Two hand clamps lock the platter of a rotary table. Each has an upright M8 screw with a round head, 11 mm across; your part is the handle that turns it. Hand force is up to 150 N, and the screw wants about 6 N m.

The head has a radial hole: 7.5 mm in diameter down to a flat seat 4 mm from the screw's axis, then an M5 thread. The hole's axis is 7 mm above the casting that the handle sweeps over, and 11 mm below the work face, which must stay clear. Both heights are with a 1 mm shim under the screw's head; the shim is chosen at assembly, from 0.4 to 1.6 mm, and the axis sinks or rises with it. The handle is fitted last, with thread lock, and is used many times a day with oily hands. Total need is 2,000 a year.

Six newton metres at 150 N asks for a 40 mm arm. A rod 37 mm long, starting at the seat 4 mm from the screw's axis, puts the ball's centre at 41 mm, just beyond that. The ball is 11 mm across: big enough to push with a palm, and, with the 1 mm shim, still 1.5 mm clear of the casting below and 5.5 mm under the work face. With the 0.4 mm shim, though, the axis is only 6.4 mm up, which leaves 0.9 mm; a 13 mm ball would foul the casting by 0.1 mm.

The rod is 7.3 mm in diameter. At its root the bending is 150 N x 37 mm = 5.6 N m, or about 145 MPa. The M5 stud is 8 mm long and has a 3.8 mm relief at the shoulder. That neck would see about 1,000 MPa if it took the bending alone, so the rod's shoulder must be screwed hard onto the seat and stay there. This is the weak spot and should be tested with an overload.

For that reason the lever is turned in one piece from 42CrMo4, with two flats milled on the rod, then tumbled and chrome plated. Screwing it hard onto the seat takes about 4 N m, and a lever that was round all over would give a spanner no hold. The flats are next to the ball, 6 mm across and 6 mm long.

The part in build123d (millimetres):

```python
"""Clamp lever, standing on Z: the shoulder that meets the seat is z = 0, the ball is above, and the clamp screw's axis crosses at z = -4."""

from build123d import *

LEVER_D, LEVER_L, LEVER_STUD, BALL_D = 7.5, 37, 8, 11
FLATS_W, FLATS_L = 6, 6  # for the spanner that screws the shoulder hard onto the seat


def turned(points, mode=Mode.ADD):
    """Revolves an outline of (radius, z) about Z."""
    with BuildSketch(Plane.XZ) as section:
        Polygon(*points, align=None)
    return revolve(section.sketch, Axis.Z, mode=mode)


def stud(d, length, relief):
    """Outline of a threaded end below z = 0, with its relief."""
    return [(0, -length), (d / 2 - d / 8, -length), (d / 2, d / 8 - length), (d / 2, -relief), (0.38 * d, -relief), (0.38 * d, 0)]


with BuildPart() as lever:
    turned([*stud(5, LEVER_STUD, 1.5), (LEVER_D / 2 - 0.1, 0), (LEVER_D / 2 - 0.1, LEVER_L), (0, LEVER_L)])
    with Locations((0, 0, LEVER_L)):
        Sphere(BALL_D / 2)
    with Locations([(side * (FLATS_W + LEVER_D) / 2, 0, LEVER_L - (BALL_D + FLATS_L) / 2) for side in (-1, 1)]):  # flats next to the ball
        Box(LEVER_D, LEVER_D, FLATS_L, mode=Mode.SUBTRACT)

result = lever.part
```
